Two of these guard the camera of a freestyle quadcopter, one on each side, and take the blow from pipes, edges and rubble that get in between the front propellers. In side view, y forward from the frame's centre and z up from the ground, three M3 cross bars hold it at (81.5, 15), (70.7, 12) and (57, 48). It lies against the inner face of a cage plate; the two cage plates are 28 mm apart, and a 19 mm wide camera must slide in between the pair. In the same layer, a camera adapter turns about (56.5, 26.5) and sweeps a radius of 11.3 mm ahead of that pivot. A 28 mm wide camera can take the adapters' place; its body, 28 mm high and 12 mm deep, tilts from 0 to 45 degrees about the same pivot. That makes 800 a year.

Room across the cage allows about 4.5 mm a side, and the bumper uses 4 mm, routed from phenolic laminate with T300 carbon cloth, 3K plain weave, laid 0/90. That leaves 20 mm between the pair.

It is a closed ring on all three bars. A hook fixed only at the bottom would bend about its lower screws in a frontal hit; the ring also carries the load up to the top bar. The front strut stands ahead of the camera, and a window between the struts saves weight.

The rear strut passes 12 mm from the adapter's pivot, so the adapter clears it by about 0.8 mm. With the pivot in the middle of the 28 mm camera's body, the body's corners sweep √(14² + 6²) = 15.2 mm. The chin boss begins 20.3 − 4.3 = 16.0 mm from the pivot, so the lower corner clears it by about 0.8 mm; the upper one comes as near to the rear strut at 0 degrees, and moves away from it as the camera tilts. The bosses have radii of 4.3 mm at the chin and brow and 3.9 mm at the nose, which leaves 2.7 and 2.3 mm of wall round the 3.2 mm holes.

Phenolic resin is brittle and bonds the carbon plies less well than epoxy does, so the bumper's life in crashes has to be tested.

The part in OpenSCAD (millimetres):

```openscad
// Bumper, drawn in side view: x runs forward from the frame's centre, y up from the ground, and z through the sheet.

$fn = 96;

M3_CLEAR = 3.2;
BUMPER_T = 4;
INNER_R = 1.2;  // the least inside corner of a routed edge

// A corner of an outline that goes round a boss.
function around(centre, radius) = [centre.x, centre.y, -radius];

NOSE_BAR = [81.5, 15];
CHIN_BAR = [70.7, 12];
BROW_BAR = [57, 48];
BOSS_R = 4.3;
NOSE_R = 3.9;
BUMPER = [  // its rear strut clears the adapter, or a camera body of 28 x 28 x 12, at every tilt
    around(CHIN_BAR, BOSS_R), around(NOSE_BAR, NOSE_R), [81.3, 29, 10], [78, 37.5, 0.6], [75.8, 37, 2], around(BROW_BAR, BOSS_R),
    [62.8, 42, 4], [69, 28, 20], [73, 19.5, 3]];
BUMPER_WINDOW = [[77, 17.5, 1.5], [79.7, 21, 2], [77.5, 30, 6], [67.3, 40, INNER_R], [71.8, 28.8, 20]];

function polar(radius, angle) = radius * [cos(angle), sin(angle)];

// The direction of the edge from corner a to corner b, tangent to their bosses.
function heading(a, b) =
    atan2(b.y - a.y, b.x - a.x)
    + asin((max(-a[2], 0) - max(-b[2], 0)) / norm([b.x - a.x, b.y - a.y]));

// The arc at one corner, from the edge before it to the edge after it.
function corner_arc(before, corner, after) =
    let (
        boss = corner[2] < 0,
        radius = abs(corner[2]),
        start = heading(before, corner),
        change = heading(corner, after) - start,
        turn = boss ? (change + 720) % 360 : (change + 900) % 360 - 180,
        side = sign(turn),
        centre = [corner.x, corner.y]
            + (boss ? [0, 0] : polar(radius / cos(turn / 2), start + turn / 2 + 90 * side)),
        steps = max(1, ceil($fn * abs(turn) / 360))
    )
    [for (i = [0:steps]) centre + polar(radius, start - 90 * side + turn * i / steps)];

// A flat shape from its corners, listed counterclockwise, each rounded by its own radius; its edges run tangent onto the bosses.
module outline(corners) {
    n = len(corners);
    polygon([
        for (i = [0:n - 1])
            each corner_arc(corners[(i + n - 1) % n], corners[i], corners[(i + 1) % n])
    ]);
}

module bumper() {
    linear_extrude(BUMPER_T)
        difference() {
            outline(BUMPER);
            outline(BUMPER_WINDOW);
            for (bar = [NOSE_BAR, CHIN_BAR, BROW_BAR])
                translate(bar)
                    circle(d = M3_CLEAR);
        }
}

bumper();
```
